- Mounting plate for a tractor's electrics, 14 kg in all. It stands upright as the front wall of a fan-blown cabinet; 40 a year.
- It takes up to 250 W of heat from the units and earths their cases.
- Datum: centreline and deck; y to the right, z up, mm.
- Cabinet: painted steel, 740 wide, 600 high; M6 weld nuts at y ±352, z 60, 300, 540.
- Units sit on 4 mm feet with M5 × 10 screws. Listed: y, then upright screw pitch, or width × height for four screws.
- z 193: inverter −220, 214 × 149; contactors −50 and 40, 94; fuses 140, 114; converter 270, 154.
- z 378: steering drive −280, 114; safety controller −150, 94; body controller 0, 94; circuit board 210, 190 × 110, M3 on 8 mm spacers.
- z 523: computer −210, 224 × 104; switch 10, 74; buffer 148, 104; receiver 270, 94.

One plate holds everything, so the electrics can be built and tested on a bench and put in as a unit. It is also the heat sink. Each face has 0.435 m², but the units cover 0.19 m² of the blown one and leave 0.245. If that gives off 15 W/m²K and the front one, in still air, 5, then 250 W warms the plate by 43 K. On a day of 35 °C that is 78 °C, which has to be held against what each unit allows. If it is too much, paint on the front face alone radiates about 5 W/m²K more and brings the 43 K down to 31. Aluminium spreads heat much better than steel, so I choose 5052.

The thickness of 6.35 mm comes from the screws. After the unit's 4 mm foot an M5 × 10 has 6 mm left, and the plate gives it thread over all of that. Loose nuts behind an upright tray would be out of reach.

The plate is 730 × 596 mm, 5 mm short of the cabinet at each side. It is laser cut and stays flat; the 28 M5 holes, the four M3 and the M6 for the earth strap are tapped, and the six M6 holes at the sides are clear. It stays bare under the units and the strap, because paint would hinder earthing; the heat it would hardly hinder.

The plate lies on the cabinet's paint, so without a strap only the threads of its six M6 screws would join it to the frame, and that doesn't earth the cases reliably. The tapped M6 hole at y 0, z 40 therefore takes a strap of tinned copper from the blown face to the deck. The strap's other end needs a tapped M6 hole in the deck, at y 0 and 50 mm behind the plate, in a spot 20 mm across that is kept free of paint. I ask the deck's designer for both.

The part in CadQuery (millimetres):

```python
"""Tray, drawn flat: x is the brief's y, and y is its z plus DECK. The units sit on the upper face."""

import cadquery as cq


def square_of(pitch, other=None):
    return [(a * pitch / 2, b * (other or pitch) / 2) for a in SIDES for b in SIDES]


MID = 6.35
CLEAR = {3: 3.4, 4: 4.5, 5: 5.5, 6: 6.6, 8: 9, 10: 11, 12: 13.5, 16: 17.5}  # clearance holes of metric screws
SIDES = (-1, 1)
DECK = 537
CABINET_Y = 370
CABINET_HIGH = 600
TRAY_FIXINGS = (CABINET_Y - 18, (60, 300, 540))
UNITS = {  # y, z plus DECK; width, height, depth; grams; what it is
    "Traction inverter": (-220, 730, 230, 165, 80, 4100, "AC motor controller 48 V, 175 A for an hour, 450 A peak, CAN, with precharge, pedal input and safe torque off"),
    "Main contactor": (-50, 730, 60, 110, 70, 640, "contactor 48 V DC 250 A, coil 24 V, with auxiliary contact"),
    "Main fuse": (140, 730, 80, 130, 36, 380, "covered fuse block 80 V DC: 175 A traction, 50 A charge, 40 A steering, 20 A converter, 5 A key"),
    "Charge contactor": (40, 730, 60, 110, 70, 640, "contactor 48 V DC 100 A, coil 24 V"),
    "Converter": (270, 730, 110, 170, 50, 1300, "isolated DC-DC converter 48 V to 24 V, 25 A, with enable input and fused outputs"),
    "Steering drive": (-280, 915, 110, 130, 45, 650, "steer-by-wire servo drive 48 V, 20 A rated, 60 A peak, CAN, with key input, two-channel wheel input and safe torque off"),
    "Safety controller": (-150, 915, 120, 110, 90, 600, "safety controller 24 V PL d with 28 inputs (OSSD, 8k2), two encoder inputs, four relay and two solid-state outputs"),
    "Body controller": (0, 915, 140, 110, 45, 600, "CAN module 24 V with 16 protected outputs of 3 A, 8 inputs and a motor bridge of 8 A with a supply of its own"),
    "Brake buffer": (148, 1060, 85, 120, 90, 800, "capacitor buffer module 24 V 5 A, 1 kJ, with two fused outputs"),
    "Satellite receiver": (270, 1060, 120, 110, 45, 550, "two-antenna GNSS receiver and 5G and Wi-Fi router 24 V 10 W"),
    "Navigation computer": (-210, 1060, 240, 120, 80, 3200, "fanless vehicle computer 24 V 90 W with CAN"),
    "Network switch": (10, 1060, 150, 90, 40, 450, "Ethernet switch 24 V 8 W, 8 ports"),
}
BOARD_AT = (210, 915)
BOARD_HOLES = square_of(190, 110)
EARTH_AT = (0, DECK + 40)  # tapped M6, for the earth strap to the deck


def around(middle, points):
    """Points given about a middle, in the tray's frame."""
    return [(middle[0] + x, middle[1] + y) for x, y in points]


def unit_screws(name):
    """Screws of a unit, about its middle."""
    wide, high = UNITS[name][2:4]
    return square_of(wide - 16, high - 16) if wide > 200 else [(0, s * (high / 2 - 8)) for s in SIDES]


tray = (
    cq.Workplane("XY", origin=(0, DECK + CABINET_HIGH / 2, 0))
    .box(2 * CABINET_Y - 10, CABINET_HIGH - 4, MID, centered=(True, True, False))
    .edges("|Z")
    .fillet(6)
    .faces(">Z")
    .workplane(origin=(0, 0, 0))
    .pushPoints([(s * TRAY_FIXINGS[0], DECK + z) for s in SIDES for z in TRAY_FIXINGS[1]])
    .hole(CLEAR[6])
    .faces(">Z")
    .workplane(origin=(0, 0, 0))
    .pushPoints([p for name, unit in UNITS.items() for p in around(unit[:2], unit_screws(name))])
    .hole(5)
    .faces(">Z")
    .workplane(origin=(0, 0, 0))
    .pushPoints(around(BOARD_AT, BOARD_HOLES))
    .hole(3)
    .faces(">Z")
    .workplane(origin=(0, 0, 0))
    .pushPoints([EARTH_AT])
    .hole(6)
)

result = tray
```
